Users of a bare ball screw axis bolt their own stepper to this end plate, either NEMA 34 (73 pilot, M5 on 69.6 square) or NEMA 23 (38.1 pilot, M4 on 47.14 square, flange up to 57.2 square, shaft as short as 20.6). Height being taken from the underside and width from the centre plane, the shaft lies at 48, the base's end face, 150 wide, takes M6 at (±49.5, 72.5) and M4 at (±35, 6.5), a cover that may be added, 134 wide and 103 high, takes M4 at (±38, 95.5), and the base's two seats at height 20, closed by shoulders at x ±49.5, are there to line the plate up. A coupling 30 across starts 17 from the NEMA 34 mounting face and can slide 4 towards the motor; the axis works indoors, and 500 plates are made a year.

Two motors have to share one centre, so their seats are nested. The NEMA 34 pilot, 73.1 wide and 5 deep, is cut in the outer face. A 58 square pocket of the same depth breaks through its rim at four corners and takes the NEMA 23 flange; round reliefs clear that flange's corners.

Sinking the small motor by 5 also brings its short shaft nearer: 20.6 + 5 - 17 = 8.6 enters the hub, or 12.6 with the coupling slid forward. The 38.2 bore gives the coupling 4.1 a side, so it can move into the plate.

It is 16 mm 6061-T6, milled, with both pilots and their threads cut in one set-up. The pocket's floor leaves 11 for the M4 threads. Two 4 mm pins, pressed into the back, stand on the base's seats between the shoulders and set height and sideways place.

CAD program (build123d, mm):

```python
"""Stepper plate."""

import math
from build123d import *

CLEARANCE = {4: 4.5, 5: 5.5, 6: 6.6}
COUNTERBORE = {4: (8, 4.5), 6: (11, 6.5)}  # diameter, depth
DRILL_POINT = 140
MOUTH = 0.3  # chamfer at tapped and reamed holes
LEAD_IN = 0.5  # chamfer at seats and pilots
EDGE = 0.5  # chamfer round the plate's two faces
CHIP_ROOM = 0.6  # under a reamer
DOWEL_PRESS = 0.01
AXIS_Z = 48
MOTOR_PLATE_T = 16
FOOT_X, SIDE_X, SIDE_STEP_Z = 75, 74.5, 26
BASE_PORT = (49.5, 72.5)
RELIEF = 1
SEAT_Z = 20
BASE_LOW_SCREW = (35, 6.5)
PLATE_DOWEL_D, PLATE_DOWEL_LEN, PLATE_DOWEL_PLAY = 4, 16, 0.03
COVER_X, EAVE_Z, CROWN_X, CROWN_Z, CROWN_STEP = 67, 96.5, 39, 103, (41.5, 101.3)
COVER_PORTS = [(38, 95.5), (55.5, 90.5)]  # M4; the motor plate uses the inner pair only
SHOULDER = [(SIDE_X, 55), (COVER_X, 60)]
PLATE_RELIEF_X = 24
PLATE_HOLLOW_R = 6  # inside corners take the end mill
ROOF = [(COVER_X, EAVE_Z, 2), (*CROWN_STEP, PLATE_HOLLOW_R), (CROWN_X, CROWN_Z, 1)]
LOW_COUNTERBORE = 7.5
NEMA34_PILOT, NEMA34_DEPTH, NEMA34_SQUARE = 73.1, 5, 69.6
NEMA23_PILOT, NEMA23_SQUARE, NEMA23_CORNER, NEMA23_CORNER_R = 38.2, 47.14, 26.5, 3.5
NEMA23_POCKET, NEMA23_POCKET_R = 58, 3  # NEMA 23 flanges are 56.4 to 57.2 square
RAIL_X = 42
RAIL_W = 15
SHOULDER_X = RAIL_X + RAIL_W / 2
PLATE_DOWEL = (SHOULDER_X - PLATE_DOWEL_PLAY - PLATE_DOWEL_D / 2, SEAT_Z + PLATE_DOWEL_D / 2)


def both(*points):
    """Each point and its mirror image in x."""
    return [(side * x, v) for x, v in points for side in (-1, 1)]


def square_of(side, z=0):
    return both((side / 2, z - side / 2), (side / 2, z + side / 2))


CENTRE = [(0, AXIS_Z)]


def facing_motor(y):
    return Plane((0, y, 0), x_dir=(1, 0, 0), z_dir=(0, -1, 0))


def facing_far(y):
    return Plane((0, y, 0), x_dir=(-1, 0, 0), z_dir=(0, 1, 0))


def on(face, points):
    return [face.location * Pos(*point) for point in points]


ALONG = (0, 1, 0)


def outline(corners):
    """A face through the corners (x, y, radius)."""
    with BuildSketch() as sketch:
        Polygon(*[corner[:2] for corner in corners], align=None)
        for radius in sorted({corner[2] for corner in corners} - {0}):
            places = {(round(x, 3), round(y, 3)) for x, y, r in corners if r == radius}
            fillet([v for v in sketch.vertices() if (round(v.X, 3), round(v.Y, 3)) in places], radius)
    return sketch.sketch


def symmetric(half):
    """A face from the corners of its right half, listed from bottom to top."""
    return outline(half + [(-x, y, radius) for x, y, radius in reversed(half)])


def turned(points):
    """A solid of revolution about z through the points (diameter, z)."""
    with BuildPart() as body:
        with BuildSketch(Plane.XZ):
            Polygon(*[(d / 2, z) for d, z in points], align=None)
        revolve(axis=Axis.Z)
    return body.part


def drill_tip(d):
    return d / 2 / math.tan(math.radians(DRILL_POINT / 2))


def plain(d, depth, mouth=MOUTH):
    return turned([(0, 0), (d + 2 * mouth, 0), (d, -mouth), (d, -depth), (0, -depth)])


def dowel_hole(d, depth):
    drilled = round(d, 1) - 0.2
    return turned([(0, 0), (d + 2 * MOUTH, 0), (d, -MOUTH), (d, -depth), (drilled, -depth), (drilled, -depth - CHIP_ROOM), (0, -depth - CHIP_ROOM - drill_tip(drilled))])


def counterbored(size, through, d=None, sink=None):
    d, sink = d or COUNTERBORE[size][0], sink or COUNTERBORE[size][1]
    return turned([(0, 0), (d, 0), (d, -sink), (CLEARANCE[size], -sink), (CLEARANCE[size], -through), (0, -through)])


def holes(hole, face, points):
    """Cuts the hole at each point of the face, in the part that is being built."""
    with Locations(*on(face, points)):
        add(hole, mode=Mode.SUBTRACT)


def plate_outline():
    return symmetric([(PLATE_RELIEF_X, RELIEF, PLATE_HOLLOW_R), (PLATE_RELIEF_X + 2.5, 0, 1), (FOOT_X, 0, 1.5),
                      (FOOT_X, SIDE_STEP_Z - 1, 1), (SIDE_X, SIDE_STEP_Z + 1, PLATE_HOLLOW_R),
                      (*SHOULDER[0], 2), (*SHOULDER[1], PLATE_HOLLOW_R), *ROOF])


def end_plate(thickness, outer, small_screws):
    """The plate's outline, with sunk holes for the screws into the base and the cover."""
    with BuildPart() as plate:
        extrude(Plane.XZ * plate_outline(), thickness, dir=ALONG)
        chamfer(plate.faces().filter_by(Axis.Y).edges(), EDGE)
        holes(counterbored(6, thickness), outer, both(BASE_PORT))
        holes(counterbored(4, thickness, d=LOW_COUNTERBORE), outer, both(BASE_LOW_SCREW))
        holes(counterbored(4, thickness), outer, both(*small_screws))
    return plate.part


outer = facing_motor(0)
floor = outer.offset(-NEMA34_DEPTH)
with BuildPart() as plate:
    add(end_plate(MOTOR_PLATE_T, outer, COVER_PORTS[:1]))
    holes(plain(NEMA34_PILOT, NEMA34_DEPTH, LEAD_IN), outer, CENTRE)
    with BuildSketch(outer):
        with Locations(*CENTRE):
            RectangleRounded(NEMA23_POCKET, NEMA23_POCKET, NEMA23_POCKET_R)
        with Locations(*square_of(2 * NEMA23_CORNER, AXIS_Z)):
            Circle(NEMA23_CORNER_R)
    extrude(amount=-NEMA34_DEPTH, mode=Mode.SUBTRACT)
    holes(plain(NEMA23_PILOT, MOTOR_PLATE_T, LEAD_IN), floor, CENTRE)
    holes(plain(5, MOTOR_PLATE_T), outer, square_of(NEMA34_SQUARE, AXIS_Z))
    holes(plain(4, MOTOR_PLATE_T), floor, square_of(NEMA23_SQUARE, AXIS_Z))
    holes(dowel_hole(PLATE_DOWEL_D - DOWEL_PRESS, PLATE_DOWEL_LEN / 2), facing_far(MOTOR_PLATE_T), both(PLATE_DOWEL))

result = plate.part
```
